- Job: join the top of a mast's square tube to the cap that carries a robot's camera head.
- Datum: the tube's centre, at this part's top face; x runs aft.
- Tube below: 100 × 100 mm, 4 mm wall, ending 8 mm under the datum.
- Cap: held by four M5 screws at (−64, ±60) and (58, ±66), whose tips reach 10 mm below the datum.
- The pan drive is lowered through the middle. It reaches 39 mm fore and aft and 44 mm sideways.
- A 2.4 mm lamp lead passes at x = 62, behind the tube.
- Mast cover around it: inner faces at x = −102 and 78 and at y = ±86. Its front is bowed to a radius of 198 mm, with corners of 22 mm in front and 16 mm behind. It slides down over this part.
- Load: 200 N aft, 38 mm above the datum.
- Under cover, 60 a year.

The cap's screws stand outside the tube, so the tube needs a plate on top. It is 8 mm of 5052-H32, laser-cut, tapped and then welded on.

The load is small: 200 N × 38 mm = 7.6 N m, shared over 122 mm between the screw rows, is 31 N a screw. The thickness serves the threads. It fills the 8 mm above the tube and gives M5 a depth of 1.6 diameters, with no nuts to hold inside a closed mast.

The outline repeats the cover's inside with a gap of 1 mm. The cover slides past it, and the plate then keeps the cover's upper end in shape.

The opening is 82 × 94 mm with 7 mm corners, which leaves the drive 2 mm fore and aft and 3 mm sideways. Sideways it is wider than the tube's bore, so the tube's walls, 2 mm from the drive, set the clearance there. An 8 mm hole behind the tube passes the lamp's lead.

The model, in OpenSCAD:

```openscad
// Spine head: the plate on top of the mast's tube. The brief's datum lies at (42, 0, 1041) here; z runs up.

$fn = 96;

SKIN = 2;
MAST_X = 42;
MAST_Y = 88;
MAST_NOSE = -62;
MAST_BACK = 122;
MAST_BOW = 200;
MAST_R = [24, 18];
MAST_TOP = 1041;
SPINE = 100;
PLATE_T = 8;
CAP_SCREWS = [[-22, 60], [100, 66]];
DRIVE_WAY = [82, 94];
BOTH = [-1, 1];

CAP_BOLTS = [for (p = CAP_SCREWS, s = BOTH) [p.x, s * p.y]];

module drill(places, d) {
    for (p = places)
        translate(p) circle(d = d);
}

// The mast's outline: a bowed front with round corners, flat sides and a flat back.
module mast_section(out = 0) {
    front = MAST_R[0];
    back = MAST_R[1];
    land = 4;
    steps = 48;
    swing = asin((MAST_Y - front - land) / (MAST_BOW - front));
    bow_x = MAST_NOSE + MAST_BOW;
    front_y = MAST_Y - front;
    front_x = bow_x - (MAST_BOW - front - front_y * sin(swing)) / cos(swing);

    hull() {
        polygon([for (k = [0:steps])
            let (a = 180 - swing + 2 * swing * k / steps)
            [bow_x + (MAST_BOW + out) * cos(a), (MAST_BOW + out) * sin(a)]]);
        for (s = BOTH) {
            translate([front_x, s * front_y]) circle(front + out);
            translate([MAST_BACK - back, s * (MAST_Y - back)]) circle(back + out);
        }
    }
}

module drive_way() {
    r = 7;
    translate([MAST_X, 0])
        offset(r = r)
            square([DRIVE_WAY.x - 2 * r, DRIVE_WAY.y - 2 * r], center = true);
}

module spine_head() {
    translate([0, 0, MAST_TOP - PLATE_T])
        linear_extrude(PLATE_T)
            difference() {
                mast_section(-SKIN - 1);
                drive_way();
                drill(CAP_BOLTS, 5);
                drill([[MAST_X + SPINE / 2 + 12, 0]], 8);
            }
}

spine_head();
```
